This housing joins two crossed joints of a robot arm: the elbow, and the roll axis of the forearm. Datum: elbow axis along y, forearm toward −x, z up.

- Elbow reducer: flange Ø294 on y = −135, spigot Ø244 × 43, sixteen M10 on Ø268. Peak torque 9300 N m.
- Elbow motor, coaxial and driving straight into that reducer: 180 square, face at y = −55, pilot Ø114.3, four M12 on Ø200.
- Roll reducer on the axis z = 205: flange Ø264 on x = −295, spigot Ø220 × 33, twelve M8 on Ø242. Tilt up to 7000 N m.
- A gear case of 121 radius stands behind the roll reducer and comes in from the side.
- Behind the gear case, the belt case and the wrist motors' hood reach back over the elbow motor to x = 122; from x = −205 on they keep beyond y = −72 and above z = 104.
- A conduit bracket sits on y = −150, about x = −278 and z = 186, with two M6 28 apart.
- A sheet box, x −116 to 101 and z ±101, covers the motor.
- Two Ø40 buffers on the lower arm, 20 high, at radius 200 and y = −158, 177° and 198° from upright by way of +x, must meet stops just past −95° (forearm up) and +80° (forearm down).
- Grease-tight round the elbow reducer; spray outside; 300 a year.

Two reducer seats at right angles have to keep their places under 9300 N m and 7000 N m of tilt. One ductile iron casting does it. It is sand-cast with cores and milled from three sides.

A Ø290 barrel holds the elbow reducer. The floor behind it is 32 mm thick and carries the motor on its other face. The motor's Ø114.3 pilot is bored through from the reducer's side, in line with the reducer's seat, so motor shaft and input gear run true. The spigot bores have a 1.5 mm lead-in for the O-rings.

A hollow web with walls of 11 to 13 mm joins the barrel to a Ø270 ring, 26 mm thick behind the roll reducer's flange. Behind the ring the housing is only a part shroud, open to one side, so the gear case can be slid in.

The stops are cast on beside the barrel, where the buffers pass. Both run out to y = −176 and back 38 mm of a buffer's 40; ending at y = −161, the one for +80° would back only 23 mm. The outer end of its face lies at z = 55, so that it meets the buffer at about +81° and only 1° out of flat; 17 mm higher, it would be 19° out. A rim round the motor well carries the sheet box, and two ports serve the grease. On the raw round of the barrel a plug's sealing ring would find no flat and leak, so each port has a spot face of Ø18, 1 mm deep.

The part in CadQuery (millimetres):

```python
"""Elbow housing."""

import math

import cadquery as cq

ELBOW_RISE = 205  # elbow axis (axis 3) to roll axis (axis 4)
NEAR = (0, -1, 0)
FAR = (0, 1, 0)
FRONT = (-1, 0, 0)
REAR = (1, 0, 0)
STOCK = 3  # left on castings where they are machined
LEAD_IN, SEAL_LEAD = 0.5, 1.5  # chamfer on seats, spigots and shaft ends; where an O-ring or a lip seal passes
SHEET = 1.9
RIM_PLAY = 1  # between a cast rim and its sheet box; pads at the screws are dressed to the box
PITCH = {3: 0.5, 5: 0.8, 6: 1, 8: 1.25, 10: 1.5, 12: 1.75, 16: 2}
PLUG_SEAT = 18  # spot face for the collar and sealing ring of an M10x1 plug
TAP_DRILL = {3: 2.5, 5: 4.2, 6: 5, 8: 6.8, 10: 8.5, 12: 10.2, 16: 14}


def facing(spot, way):
    """The plane at spot that looks along way."""
    way = cq.Vector(way).normalized()
    first = cq.Vector(FAR) if abs(way.x) > 0.5 else cq.Vector(REAR)
    return cq.Plane(cq.Vector(spot), first - way * first.dot(way), way)


def ring(centre, way, radius, angles):
    """Points on a bolt circle; a count gives even steps, the first half a step from the x axis."""
    angles = [(k + 0.5) * 360 / angles for k in range(angles)] if isinstance(angles, int) else angles
    plane = facing(centre, way)
    return [plane.toWorldCoords((radius * math.cos(math.radians(a)), radius * math.sin(math.radians(a)), 0)) for a in angles]


# Rows of holes: spots, way, d, drill, depth, tap; drilled against way; tap: the thread's depth
def tapped(spots, way, size, thread):
    return spots, way, size, TAP_DRILL[size], thread + 3 * PITCH[size], thread


def port(spots, way, depth):
    """An M10x1 grease port."""
    return spots, way, 10, 9, depth, 10


def gauge(spot, way, depth=8):
    """One of the two reamed holes that a pin gauge lines up when an axis is at zero"""
    return [spot], way, 6, 6, depth, 0


RV3_TAIL, RV3_BACK, RV3_CASE_BOLTS = 244, 70, (134, 16)  # case bolts: radius, count
RV4_TAIL, RV4_BACK, RV4_CASE_BOLTS = 220, 37, (121, 12)
BIG_PILOT, BIG_CIRCLE = 114.3, 100


def toward(distance, degrees):
    return distance * math.cos(math.radians(degrees)), distance * math.sin(math.radians(degrees))


ELBOW_OUTPUT_Y = -205
BRACKET_SPAN = 28
ELBOW_NEAR, ELBOW_FAR, ELBOW_WALL, BARREL_RADIUS = ELBOW_OUTPUT_Y + RV3_BACK, -10, 11, 145
ELBOW_MOTOR = (0, -55, 0)
ROLL_OUTPUT_X, ROLL_RING_RADIUS = -332, 135
ROLL_FACE_X = ROLL_OUTPUT_X + RV4_BACK
ELBOW_WEB = [(-170, 92), (-170, 225), (-292, 225), (-292, 30, 40), (-225, -12, 200), (-90, -111), (0, 0), (60, 92)]  # x, z
ELBOW_SCOOP = ((-238, 104), 32, (-236, 180), 30)
ELBOW_SHROUD = [(-150, 60), (-20, 60), (-20, 200), (-45, 360), (-150, 360)]  # y, z
ELBOW_STOP, ELBOW_STOP_POCKET = [(-218, 55, 5), (-172, 47, 5), (-122, 102, 5), (-150, 150, 5)], [(-176, 100, 4), (-154, 90, 4), (-136, 108, 4), (-152, 134, 4)]  # x, z; the first edge meets the buffer at about +81 degrees
ELBOW_SLOT, ELBOW_WINDOW = ((-138, 250), 21, (-64, 218), 16), [(-110, 178, 4), (-52, 166, 4), (-104, 136, 4)]
ELBOW_REAR_STOP = (74.5, 60, 36)  # degrees from upright: its face, its back, the foot of its wedge
ELBOW_MARK, ELBOW_MARK_ANGLE = [(-44, 140), (ELBOW_NEAR + 5, 168, 3), (ELBOW_NEAR + 5, 140)], 196  # a ramp on the barrel for the zero mark: y, radius; degrees from upright
ELBOW_FLOOR_Y = ELBOW_NEAR + 48  # behind the reducer
ELBOW_PORTS = [((x * (BARREL_RADIUS - 1), ELBOW_FLOOR_Y - 2, z * (BARREL_RADIUS - 1)), (x, 0, z)) for x, z in (toward(1, 0), toward(1, -75))]  # inlet and outlet, on spot faces 1 deep in the barrel
ELBOW_WALL_EDGE = [(-196, 80), (-196, 298), (-85, 284, 150), (20, 208, 200), (112, 92)]
ELBOW_BOX_REAR = 101
ELBOW_BOX_HALF = 101
ELBOW_BOX_SCREWS = {FRONT: [(-116 + SHEET, 6, z) for z in (-70, 40)], REAR: [(ELBOW_BOX_REAR - SHEET, 6, z) for z in (-60, 60)]}
ELBOW_CLAMP_PAD, ELBOW_CLAMP_TURN = (-278, ELBOW_NEAR - 15, 186), -55
ELBOW_BRACKET_SCREWS = ring(ELBOW_CLAMP_PAD, NEAR, BRACKET_SPAN / 2, (ELBOW_CLAMP_TURN, ELBOW_CLAMP_TURN + 180))
ELBOW_FACES = [(ELBOW_MOTOR, FAR, 166, 166)]  # flats that are milled: spot, way, long, wide
ELBOW_SEATS = [  # round recesses: spot, way, d, depth, lead
    ((0, ELBOW_NEAR, 0), NEAR, 2 * BARREL_RADIUS + 8, 0, 0),
    ((0, ELBOW_NEAR, 0), NEAR, RV3_TAIL, 44, SEAL_LEAD),
    ((0, ELBOW_FLOOR_Y, 0), NEAR, BIG_PILOT, ELBOW_MOTOR[1] - ELBOW_FLOOR_Y + STOCK + 1, LEAD_IN),  # the motor's pilot, in line with the reducer's bore
    (ELBOW_MOTOR, FAR, BIG_PILOT, 6, LEAD_IN),
    ((ROLL_FACE_X, 0, ELBOW_RISE), FRONT, 2 * ROLL_RING_RADIUS + 4, 0, 0),
    ((ROLL_FACE_X, 0, ELBOW_RISE), FRONT, RV4_TAIL, 27, SEAL_LEAD),
    *[(spot, way, PLUG_SEAT, 0, 0) for spot, way in ELBOW_PORTS],
]
ELBOW_HOLES = [
    tapped(ring((0, ELBOW_NEAR, 0), NEAR, *RV3_CASE_BOLTS), NEAR, 10, 22),
    tapped(ring(ELBOW_MOTOR, FAR, BIG_CIRCLE, 4), FAR, 12, 20),
    tapped(ring((ROLL_FACE_X, 0, ELBOW_RISE), FRONT, *RV4_CASE_BOLTS), FRONT, 8, 18),
    *[tapped(spots, way, 6, 12) for way, spots in ELBOW_BOX_SCREWS.items()],
    tapped(ELBOW_BRACKET_SCREWS, NEAR, 6, 15),
    tapped([(-244, -120, 300)], NEAR, 8, 12),
    tapped([(-22, ELBOW_NEAR - 10, 208), (-152, ELBOW_NEAR - 6, 190), (-120, ELBOW_NEAR - 6, 190)], NEAR, 8, 27),
    *[port([spot], way, 28) for spot, way in ELBOW_PORTS],
    gauge((BARREL_RADIUS, ELBOW_NEAR + 15, 0), REAR),
    gauge((ROLL_FACE_X + 13, ROLL_RING_RADIUS, ELBOW_RISE), FAR),
]
BELT_CASE_X = -212
CASE_RADIUS = 121
CASE_OUTLINE = [(-CASE_RADIUS, -CASE_RADIUS, 120), (45, -CASE_RADIUS, 20), (70, -101, 20), (304, -101, 4), (304, 92, 4), (215, 190, 4), (55, 190, 4), (-40, 115, 10), (-CASE_RADIUS, 83, 119)]  # y, z


def outline(corners):
    """A sketch along corners (u, v) or (u, v, radius)."""
    points, stops = [cq.Vector(c[0], c[1]) for c in corners], []
    for k, (corner, p) in enumerate(zip(corners, points)):
        if len(corner) < 3:
            stops.append((p, None, p))
            continue
        a, b = (points[k - 1] - p).normalized(), (points[(k + 1) % len(points)] - p).normalized()
        half = a.getAngle(b) / 2
        run = corner[2] / math.tan(half)
        stops.append((p + a * run, p + (a + b).normalized() * (corner[2] * (1 / math.sin(half) - 1)), p + b * run))
    sketch = cq.Sketch()
    for k, (start, middle, end) in enumerate(stops):
        if middle is not None:
            sketch = sketch.arc(start, middle, end)
        following = stops[(k + 1) % len(stops)][0]
        if (following - end).Length > 1e-6:
            sketch = sketch.segment(end, following)
    return sketch.assemble()


def inset(corners, by):
    """The corners of an outline, moved inward."""
    points = [cq.Vector(c[0], c[1]) for c in corners]
    turn = math.copysign(1, sum(a.cross(b).z for a, b in zip(points, points[1:] + points[:1])))
    out = []
    for k, (corner, p) in enumerate(zip(corners, points)):
        a, b = (p - points[k - 1]).normalized(), (points[(k + 1) % len(points)] - p).normalized()
        q = p + cq.Vector(-a.y - b.y, a.x + b.x) * (turn * by / (1 + a.dot(b)))
        out.append((q.x, q.y, *[max(r - by * math.copysign(1, turn * a.cross(b).z), 1) for r in corner[2:]]))
    return out


def rectangle(u0, u1, v0, v1, *radius):
    return [(u0, v0, *radius), (u1, v0, *radius), (u1, v1, *radius), (u0, v1, *radius)]


def sector(inner, outer, angles):
    """A lug between two angles from upright."""
    return [toward(r, 90 - a) for r, a in ((inner, angles[0]), (outer, angles[0]), (outer, angles[1]), (inner, angles[1]))]


def oval(a, radius_a, b, radius_b):
    """Two circles and their tangents."""
    a, b = cq.Vector(a[0], a[1]), cq.Vector(b[0], b[1])
    along, sine = (b - a).normalized(), (radius_a - radius_b) / (b - a).Length
    up, down = (along * sine + cq.Vector(-along.y, along.x) * (side * math.sqrt(1 - sine**2)) for side in (1, -1))
    return (
        cq.Sketch()
        .segment(a + up * radius_a, b + up * radius_b)
        .arc(b + up * radius_b, b + along * radius_b, b + down * radius_b)
        .segment(b + down * radius_b, a + down * radius_a)
        .arc(a + down * radius_a, a - along * radius_a, a + up * radius_a)
        .assemble()
    )


def prism(sketch, axis, start, end, edge=0):
    """A sketch drawn along an axis, with its rims rounded by edge. Across x it is in (y, z), across y in (x, z)."""
    sketch = outline(sketch) if isinstance(sketch, list) else sketch
    if axis == "x":
        solid = cq.Workplane("YZ", origin=(start, 0, 0)).placeSketch(sketch).extrude(end - start)
    else:
        solid = cq.Workplane("XZ", origin=(0, start, 0)).placeSketch(sketch).extrude(start - end)
    return solid.edges(f"not |{axis.upper()}").fillet(edge) if edge else solid


def rod(d, spot, way, start, end, edge=0):
    """A cylinder on the line through spot, between two distances along way."""
    solid = cq.Workplane(facing(spot, way)).workplane(offset=start).circle(d / 2).extrude(end - start)
    return solid.edges("%CIRCLE").fillet(edge) if edge else solid


def spun(corners, spot, way):
    """An outline in (radius, height), turned about the line through spot."""
    base = facing(spot, way)
    upright = cq.Plane(base.origin, base.xDir, base.yDir * -1)
    return cq.Workplane(upright).polyline(corners).close().revolve(360, (0, 0, 0), (0, 1, 0))


def drilled(spots, way, d, drill, depth, tap):
    """What the drills and taps of a row take away. Threads are plain, at the major diameter."""
    r = drill / 2
    mouth = [(d / 2, STOCK), (d / 2, -tap), (r, -tap)] if tap else [(r, STOCK)]
    shape = [(0, STOCK), *mouth, (r, -depth), (0, -depth - r * math.tan(math.radians(31)))]
    return [spun(shape, spot, way) for spot in spots]


def mill_away(seats=(), faces=(), above=STOCK + 0.5):
    """The cuts of a casting's machining, one after the other."""
    for spot, way, long, wide in faces:
        yield cq.Workplane(facing(spot, way)).rect(long, wide).extrude(above)
    for spot, way, d, depth, lead in seats:
        r = d / 2
        mouth = [(r + lead, above), (r + lead, 0), (r, -lead)] if lead else [(r, above)]
        yield spun([(0, above), *mouth, (r, -depth), (0, -depth)], spot, way)


def screw_pads(table, d=16):
    """Where a sheet box bears on its rim."""
    return [rod(d, spot, way, -RIM_PLAY - 1, 0) for way, spots in table.items() for spot in spots]


def scoop(more):
    a, radius_a, b, radius_b = ELBOW_SCOOP
    return prism(oval(a, radius_a + more, b, radius_b + more), "y", -220, -92 + more, 18)


def elbow_casting():
    wall, axis_4, near = ELBOW_WALL, (0, 0, ELBOW_RISE), ELBOW_NEAR + 1
    shroud = rod(2 * (ROLL_RING_RADIUS - 2), axis_4, REAR, ROLL_FACE_X + 20, -150).intersect(
        prism(ELBOW_SHROUD, "x", ROLL_FACE_X + 20, -150)
    )
    elbow = (
        prism(ELBOW_WEB, "y", near, ELBOW_FAR, 16)
        .cut(scoop(0))
        .union(rod(2 * BARREL_RADIUS, (0, 0, 0), FAR, near, ELBOW_FAR))
        .union(prism(ELBOW_WALL_EDGE, "y", near, near + 12))
        .union(rod(2 * ROLL_RING_RADIUS, axis_4, REAR, ROLL_FACE_X - STOCK, ROLL_FACE_X + 26))
        .union(shroud)
        .union(prism(rectangle(near + 6, -90, 200, 280), "x", -195, -182))  # ties the wall to the shroud
        .union(prism([(-20, 25), (70, 96), (-20, 96)], "x", ROLL_FACE_X + 4, ROLL_FACE_X + 26))
        .union(rod(2 * BARREL_RADIUS - 1, (0, ELBOW_NEAR, 0), NEAR, -2, STOCK))
        .union(prism(inset(rectangle(-116, ELBOW_BOX_REAR, -ELBOW_BOX_HALF, ELBOW_BOX_HALF, 6), SHEET + RIM_PLAY), "y", ELBOW_FAR - 14, 16))  # rim for the motor box
    )
    for pad in screw_pads(ELBOW_BOX_SCREWS):
        elbow = elbow.union(pad)

    face, back, foot = ELBOW_REAR_STOP
    a, b = ((p.x, p.z) for p in ELBOW_BRACKET_SCREWS)
    elbow = (
        elbow.union(prism(ELBOW_STOP, "y", near - 42, near + 3))
        .cut(prism(ELBOW_STOP_POCKET, "y", near - 46, near - 3))
        .union(prism(sector(138, 224, (face, back))[:3] + sector(138, 224, (face, foot))[3:], "y", near, near + 40))
        .union(prism(sector(154, 224, (face, back)), "y", near - 42, near + 1))
        .union(prism(ELBOW_MARK, "x", -11, 11).rotate((0, 0, 0), (0, 1, 0), ELBOW_MARK_ANGLE))
        .union(rod(28, (-22, ELBOW_NEAR, 208), NEAR, -4, 10, 3))
        .union(prism(oval((-152, 190), 11, (-120, 190), 11), "y", ELBOW_NEAR - 6, near + 3))
        .union(prism(oval((-250, 300), 12, (-218, 300), 12), "y", -120, -85))
        .union(prism(oval(a, 7.5, b, 7.5), "y", ELBOW_CLAMP_PAD[1], -120))
        .union(prism(rectangle(ROLL_FACE_X + 2, -226, 300, 350, 3), "y", -74, -46))  # plain lug without an eye: not for lifting
        .cut(prism(oval(*ELBOW_SLOT), "y", near - 6, near + 14))
        .cut(prism(ELBOW_WINDOW, "y", near - 6, near + 14))
    )

    # The cored rooms
    room = (
        prism(inset(ELBOW_WEB, wall + 2), "y", near + wall, ELBOW_FAR - wall)
        .intersect(prism(rectangle(-270, -140, -200, 72), "y", near, ELBOW_FAR))
        .cut(rod(2 * (BARREL_RADIUS + 1), (0, 0, 0), FAR, near, ELBOW_FAR))
        .cut(scoop(wall))
    )
    bore = RV3_TAIL / 2
    motor_pad = prism(rectangle(-82, 82, -82, 82, 10), "y", ELBOW_MOTOR[1] - 2, ELBOW_MOTOR[1] + STOCK).cut(
        rod(108, (0, 0, 0), FAR, -100, 0)
    )
    return (
        elbow.cut(room)
        .cut(prism([(y, z + ELBOW_RISE, *r) for y, z, *r in inset(CASE_OUTLINE, -2.5)], "x", ROLL_FACE_X + 26, -120))
        .cut(prism(rectangle(-75, 50, ELBOW_BOX_HALF + 0.5, 400), "x", BELT_CASE_X, 200))
        .cut(rod(RV4_TAIL - 2 * STOCK, axis_4, REAR, ROLL_FACE_X - 10, ROLL_FACE_X + 27))
        .cut(spun([(0, -10), (bore - STOCK, -10), (bore - STOCK, 43), (bore + 1, 43), (bore + 1, 48), (54, 48), (54, 172), (0, 172)], (0, ELBOW_NEAR, 0), FAR))
        .cut(prism(rectangle(-105, 92, -92, 92, 4), "y", ELBOW_MOTOR[1] - 1, 30))  # well of the elbow motor
        .union(motor_pad)
        .cut(rod(42, (-230, -62, -8), (-0.55, 0, -0.83), -25, 25))  # core print in the web
    )


piece = elbow_casting()
for cut in mill_away(ELBOW_SEATS, ELBOW_FACES):
    piece = piece.cut(cut)
for row in ELBOW_HOLES:
    for tool in drilled(*row):
        piece = piece.cut(tool)

result = piece
```
